Design the body of a driven wheel for a 14 t cart; we need 240 a year.

Datum: the seat on the hub reducer's drum, z outward along the axle. The drum centres the wheel on 150 mm and passes on through it. Its 196 mm flange lies behind the seat, with eight M10 threads, 15 mm deep, on a 174 mm circle. The reducer's fixed flange, 238 mm across, lies from z = -46 to -32, and a wider gear case lies behind that.

A polyurethane tyre with a 294 mm bore, 100 mm wide, is cured onto the outside. Its middle must be at z = 8. The wheel carries up to 13 kN when it crosses a floor joint, and 1,000 N m of torque either way, at 23 rpm.

Floor joints give shocks, so I choose ductile iron: it casts well and does not crack like grey iron. At 240 a year one sand-casting pattern pays, where turning from solid would cut most of the metal away.

The section is a 100 mm wide rim on a 16 mm central web. The web fills z = 0 to 16, so its middle is the tyre's. The rim is 14 mm thick at its edges. It reaches back over the reducer's fixed flange with about 14 mm of air around it, and stops 4 mm short of the gear case.

The rim's inside has 3° of draft from the web outward, and 6 mm fillets where they meet, for the mould and for strength.

The rim is turned all round for the tyre, and the web's seat and 150 mm bore to run true with it. Eight 11 mm holes take the screws. At full torque each sees 1,000 / (8 x 0.087) = 1.4 kN, which clamping friction carries.

The model, in build123d:

```python
"""Drive core. Here z = 0 is the middle of the web, 8 mm outward of the seat."""

from math import cos, radians, sin, tan
from build123d import *

WHEEL_W = 100
CORE_D = 294
RIM_ID, WEB_T, CAST_DRAFT, CAST_FILLET = 266, 16, 3, 6
DRUM_D = 150
WHEEL_PCD = 174
WHEEL_BOLTS = 8
LEAD = 0.5
CLEAR = {3: 3.4, 4: 4.5, 5: 5.5, 6: 6.6, 8: 9, 10: 11, 12: 13.5, 16: 17.5, 20: 22}  # ISO 273 medium


def polar(r, angle):
    return r * cos(radians(angle)), r * sin(radians(angle))


def circle_of(pcd, count, start=0.0):
    return [polar(pcd / 2, start + k * 360 / count) for k in range(count)]


LOW = (Align.CENTER, Align.CENTER, Align.MIN)


def outline(points):
    """A closed outline; a third number rounds that corner."""
    with BuildSketch() as sketch:
        area = sum(a[0] * b[1] - b[0] * a[1] for a, b in zip(points, [*points[1:], points[0]]))
        Polygon(*[p[:2] for p in (points if area > 0 else points[::-1])], align=None)
        for x, y, r in (p for p in points if len(p) > 2):
            fillet(sketch.vertices().sort_by_distance((x, y, 0))[0], r)
    return sketch.sketch


def half_section(points):
    """Half the section of a round piece as (diameter, z); a third number chamfers that corner, or rounds it if negative."""
    spots, corners = [Vector(p[0] / 2, p[1]) for p in points], []
    for k, (p, spot) in enumerate(zip(points, spots)):
        if len(p) > 2 and p[2] > 0:
            corners += [tuple(spot + (other - spot).normalized() * p[2])[:2] for other in (spots[k - 1], spots[(k + 1) % len(spots)])]
        else:
            corners.append((spot.X, spot.Y, *[-r for r in p[2:]]))
    return Plane.XZ * outline(corners)


def round_bar(d, z0, z1, at=((0, 0),), plane=Plane.XY, mode=Mode.ADD):
    with Locations([plane * Pos(x, y, z0) for x, y in at]):
        Cylinder(d / 2, z1 - z0, align=LOW, mode=mode)


def holes(d, z0, z1, at=((0, 0),), plane=Plane.XY):
    round_bar(d, z0, z1, at, plane, Mode.SUBTRACT)


def rim_section(web_end):
    """Rim and web of a cast core, from the web's inner end round to it again."""
    root = RIM_ID - 2 * (WHEEL_W - WEB_T) / 2 * tan(radians(CAST_DRAFT))
    side = [(root, WEB_T / 2, -CAST_FILLET), (RIM_ID, WHEEL_W / 2), (CORE_D, WHEEL_W / 2)]
    return [*[(d, -z, *r) for d, z, *r in web_end + side], *(web_end + side)[::-1]]


with BuildPart() as part:
    revolve(half_section(rim_section([(DRUM_D, WEB_T / 2, LEAD)])), Axis.Z)
    holes(CLEAR[10], -WEB_T, WEB_T, circle_of(WHEEL_PCD, WHEEL_BOLTS))

result = part.part
```
